When a drone's arm is unlocked it swings down and must land on a rubber buffer. I need the piece that carries this buffer under the fixed part of the arm, six per aircraft and 1,200 a year.

Datum is the fold joint's face on the arm's axis, x outward, z up. The fixed sleeve is 44 mm round and reaches inward to x = -65 mm. M4 threads lie inside it, open from straight below at x = -57 and x = -48. The buffer is 20 mm across, has an M6 stud 6 mm long, and must sit with its base at x = -34.5, centred at z = -48, facing outward.

An arm dropped with its motor on hits the buffer with about 1.3 kN, pushing inward along x. This happens often, outdoors. Keep the piece light, as it flies.

The blow lands well below the sleeve, so the piece is an angle: a foot under the sleeve and a leg down behind the buffer. It is milled from aluminium 6061-T6 plate, 16 mm wide.

The leg is 7.5 mm thick, which takes the 6 mm stud in a tapped M6 hole. It bends most where it leaves the foot, 16 mm above the buffer's middle: 1.3 kN x 16 mm over 150 mm³ gives 139 MPa, about half of yield. A 2.2 mm radius eases that corner. The leg ends level with the buffer's lower edge and backs most of its base.

The foot is 10 mm thick under the sleeve and has a 44 mm round seat, so it cannot rock sideways. Two 4.5 mm holes take the M4 screws from below. The blow tips the foot about its inner end, and the screw nearer the leg then pulls with about 1.7 kN, which an M4 screw bears.

CAD program (build123d, mm):

```python
"""Fold stop. An angle under the inner sleeve, which carries the buffer."""

from collections import namedtuple
from build123d import *

CLEAR = {3: 3.4, 4: 4.5, 5: 5.5, 6: 6.6}
PITCH = {3: 0.5, 4: 0.7, 5: 0.8, 6: 1}
EDGE = 0.5  # lead-in chamfer
TUBE_D = 40  # the arm's tube, inside the sleeve; the blank reaches up to its underside before the seat is cut
INNER_D = 44
INNER_END = -65
PIVOT_X = -8
PIVOT_Z = -16
INNER_SCREW_X = -57
COLLAR_D = 55
BUFFER_D = 20
BUFFER_H = 15
BUFFER_Z = -48
FOLD_STOP_W, FOLD_STOP_FOOT, FOLD_STOP_LEG, FOLD_STOP_FILLET, FOLD_STOP_SCREW_X = 16, 10, 7.5, 2.2, -48
X = Vector(1, 0, 0)
Z = Vector(0, 0, 1)
LOW = (Align.CENTER, Align.CENTER, Align.MIN)
BUFFER_X = PIVOT_X - PIVOT_Z - COLLAR_D / 2 - BUFFER_H
Bore = namedtuple("Bore", "at along d depth kind core sink", defaults=("plain", 0, 0))


def drill(bores):
    """Cuts the holes from the part that is being built."""
    for b in bores:
        with Locations(Plane(b.at, z_dir=b.along)):
            Cylinder(b.d / 2, b.depth, align=LOW, mode=Mode.SUBTRACT)
            if b.core:
                Cylinder((b.d - PITCH[b.d]) / 2, b.core, align=LOW, mode=Mode.SUBTRACT)
        if b.sink:
            with Locations(Plane(Vector(b.at) - b.along * EDGE, z_dir=b.along)):
                Cone(b.sink / 2 + EDGE, 0, b.sink / 2 + EDGE, align=LOW, mode=Mode.SUBTRACT)


FOLD_STOP_LOW = -INNER_D / 2 - FOLD_STOP_FOOT
FOLD_STOP_HOLES = [*[Bore(Vector(x, 0, FOLD_STOP_LOW), Z, CLEAR[4], FOLD_STOP_FOOT + 1) for x in (INNER_SCREW_X, FOLD_STOP_SCREW_X)],
                   Bore(Vector(BUFFER_X, 0, BUFFER_Z), -X, 6, FOLD_STOP_LEG, "tap")]

back, top, low = BUFFER_X - FOLD_STOP_LEG, -TUBE_D / 2, BUFFER_Z - BUFFER_D / 2
with BuildPart() as part:
    with BuildSketch(Plane.XZ) as section:
        Polygon((INNER_END + EDGE, top), (INNER_END + EDGE, FOLD_STOP_LOW), (back, FOLD_STOP_LOW), (back, low), (BUFFER_X, low), (BUFFER_X, top), align=None)
        fillet([v for v in section.vertices() if v.Y < top], FOLD_STOP_FILLET)
    extrude(amount=FOLD_STOP_W / 2, both=True)
    drill([Bore(Vector(), -X, INNER_D, -INNER_END), *FOLD_STOP_HOLES])

result = part.part
```
